The crane's rotator bolts to the front of the harvester head's hanger. Behind its seat we need a plate that passes the pull on to the hanger. Worst case: 160 kN straight forward, in jerks.

Datum: the rotator's axis; x across, z up.

- Seat ring in front: 250 mm across, with a 124.6 mm spigot pointing back, 20 mm long. Six M20 bolts go through ring and plate on a 173 mm circle, the first at z = 0.
- Two hanger arms meet the plate's back, from x ±143 to ±169 and from z -70 to 163.
- A roof, z 163 to 173, lies across the tops of the arms, and a floor, z -65 to -55, between them. Both meet the plate's back, but the floor has a notch there for the lower bolts' nuts, from x -70 to 70 and 103 mm deep.
- The foot of a hose block lies on the front, held by an M24 screw at (75, 145) and an M12 at (-118, 110). Nothing of ours is behind them.

150 a year, outdoors, in all weathers.

Pulled forward at its middle, the plate bends between the arms. I make it 25 mm thick. Even so, with the arms alone it would see 80 kN × 98 mm over the 16,300 mm³ that the opening and the bolt holes leave at x ±39, or 481 MPa, beyond S355. So its back is also welded to the roof and the floor. The floor's notch still leaves the plate's lower middle free over 140 mm, right where the two lower bolts pull. The joint as a whole still has to be proved in a pull test.

It is 342 mm wide, 2 mm past the arms on each side, and its top is flush with the roof. At the bottom it goes down to z -122, which backs nearly the whole seat ring and leaves 36 mm of steel below the lowest bolt holes. The lower corners slope away where nothing is attached.

The 125 mm opening takes the ring's spigot. The bolt holes are 22 mm.

The blank is laser-cut. Bolt holes and the two threads for the hose block are made after welding, when the plate has stopped moving.

The model, in FreeCAD:

```python
"""Bridge plate.

Drawn flat: y here is the brief's z plus 840, so the rotator's axis is at (0, SEAT_Z). The plate's back is at z = 0 and its front at z = 25.
"""

import math
import FreeCAD as App
import Part
from FreeCAD import Vector

CLEAR = {4: 4.5, 5: 5.5, 6: 6.6, 8: 9, 10: 11, 12: 13.5, 16: 17.5, 20: 22, 24: 26}  # holes for bolts
SEAT_Z = 840
SEAT_BORE = 105
SEAT_PCD = 173
BRIDGE_T, BRIDGE_HALF, BRIDGE_Z = 25, 171, (718, 1013)
FLOOR_Z = 775
FOOT_BOLTS = ((75, 985, 24), (-118, 950, 12))


def sin(angle):
    return math.sin(math.radians(angle))


def cos(angle):
    return math.cos(math.radians(angle))


def tan(angle):
    return math.tan(math.radians(angle))


def polar(radius, angle, centre=(0, 0)):
    return centre[0] + radius * cos(angle), centre[1] + radius * sin(angle)


def ring_of(diameter, count, first=0, centre=(0, 0)):
    return [polar(diameter / 2, first + 360 * k / count, centre) for k in range(count)]


def both(*points):
    """The points, and their mirror images across x = 0 in the order that closes an outline."""
    return [*points, *((-p[0], *p[1:]) for p in reversed(points))]


def sized(points, diameter):
    return [(*p, diameter) for p in points]


def closed(arcs):
    """The face inside a row of arcs (start, middle, end) that straight lines join."""
    edges = []
    for (a, m, b), (c, _, _) in zip(arcs, arcs[1:] + arcs[:1]):
        if (a - b).Length > 1e-6:
            edges.append(Part.Arc(a, m, b).toShape())
        if (b - c).Length > 1e-6:
            edges.append(Part.LineSegment(b, c).toShape())
    return Part.Face(Part.Wire(edges))


def outline(*corners):
    """A polygon of corners (x, y), or (x, y, radius) where they are rounded."""
    points, arcs = [Vector(c[0], c[1], 0) for c in corners], []
    for k, (p, corner) in enumerate(zip(points, corners)):
        if len(corner) < 3 or not corner[2]:
            arcs.append((p, p, p))
            continue
        u, v = (points[k - 1] - p).normalize(), (points[(k + 1) % len(points)] - p).normalize()
        half, radius = math.degrees(math.acos(u.dot(v))) / 2, corner[2]
        arcs.append((p + u * (radius / tan(half)), p + (u + v).normalize() * (radius / sin(half) - radius), p + v * (radius / tan(half))))
    return closed(arcs)


def plate(shape, thickness, holes=()):
    """A flat piece with round holes (x, y, diameter)."""
    piece = shape.extrude(Vector(0, 0, thickness))
    for x, y, diameter in holes:
        piece = piece.cut(Part.makeCylinder(diameter / 2, thickness + 2, Vector(x, y, -1)))
    return piece


low, high = BRIDGE_Z
shape = outline(*both((78, low, 30), (BRIDGE_HALF, FLOOR_Z - 8, 20), (BRIDGE_HALF, high)))

result = plate(shape, BRIDGE_T, [(0, SEAT_Z, SEAT_BORE + 20), *sized(ring_of(SEAT_PCD, 6, 0, (0, SEAT_Z)), CLEAR[20]), *FOOT_BOLTS])
Part.show(result)
```
